- While a switch box's cover is open, this part must keep the switch's cam from turning on. Shutting the cover must free it.
- Origin: its own pivot, an 8 mm shoulder with 3 mm between deck and rivet head.
- The cam lies in the same plane, centred at (-36, 24), with a rim radius of 32. Switched off, it offers a notch from x -39 to -26.5, open at the rim and ending at y 8. It turns clockwise to "on".
- The cover's catch presses toward +y at (42, 2) when shut, and withdraws toward -y.
- A return spring with an 8.2 bore stands between (24, 10) and a fixed seat at (24, 32). Its axis is level with the deck, and a fixed tongue fills the lower half of its far end.
- Someone may haul on the handle with the cover open: 16.1 N m on the cam, about 520 N at the notch's mouth.
- Yearly need: 2,000. Dry indoor air.

A hard pull on the handle must not push the tooth out of the notch, so the tooth hangs on an arm that the cam pulls rather than pushes. The cam's force passes the pivot on the side that draws the tooth further in. The spring only has to drop it there.

With the cover shut, the tooth clears the rim by about 1.7. With it open, the lever swings 24° and the tooth stands about 12 deep. The cam can then turn only some 2° before it is caught.

The arm behind the tooth is 6.9 wide at its narrowest. The 520 N acts about 4.6 off its middle: 520 / (6.9 x 2.5) + 520 x 4.6 / 20 = about 150 MPa. S235 is enough.

The other arm runs out past the catch's contact point at x 42. A tongue, 5.5 wide and 7 long, locates the spring. Everything lies in one plane, so the lever is laser-cut from 2.5 mm plate without a bend, then zinc plated. Its pivot hole is 8.25.

CAD program (CadQuery, mm):

```python
"""Interlock lever. While the cover is open, its tooth stands in the cam's notch."""

import cadquery as cq

PLATE = 2.5
PLAY = 0.25
SHOULDER_D = 8
PIVOT_HOLE = SHOULDER_D + PLAY
TONGUE_W = 5.5
TONGUE_L = 7
LEVER_SPRING = (24, 10)
LEVER_ARM = (42, 2)


def rounded(points, radius):
    """A plate with round corners."""
    return cq.Workplane("XY").polyline(points).close().extrude(PLATE).edges("|Z").fillet(radius)


(seat_x, seat_y), (arm_x, arm_y) = LEVER_SPRING, LEVER_ARM
tooth = [(-22.5, -17.5), (-26.8, -9.5), (-33.3, -9.5), (-31, -20), (-24, -26)]
arm = [(6, -9), (14, arm_y), (arm_x + 7, arm_y), (arm_x + 7, seat_y), (-3, seat_y), (-7, 3), (-8, -6)]
tongue = cq.Workplane("XY").center(seat_x, seat_y + TONGUE_L / 2).rect(TONGUE_W, TONGUE_L).extrude(PLATE)
pivot = cq.Workplane("XY").circle(PIVOT_HOLE / 2).extrude(PLATE)
lever = rounded(tooth + arm, 1.2).union(tongue).cut(pivot)

result = lever
```
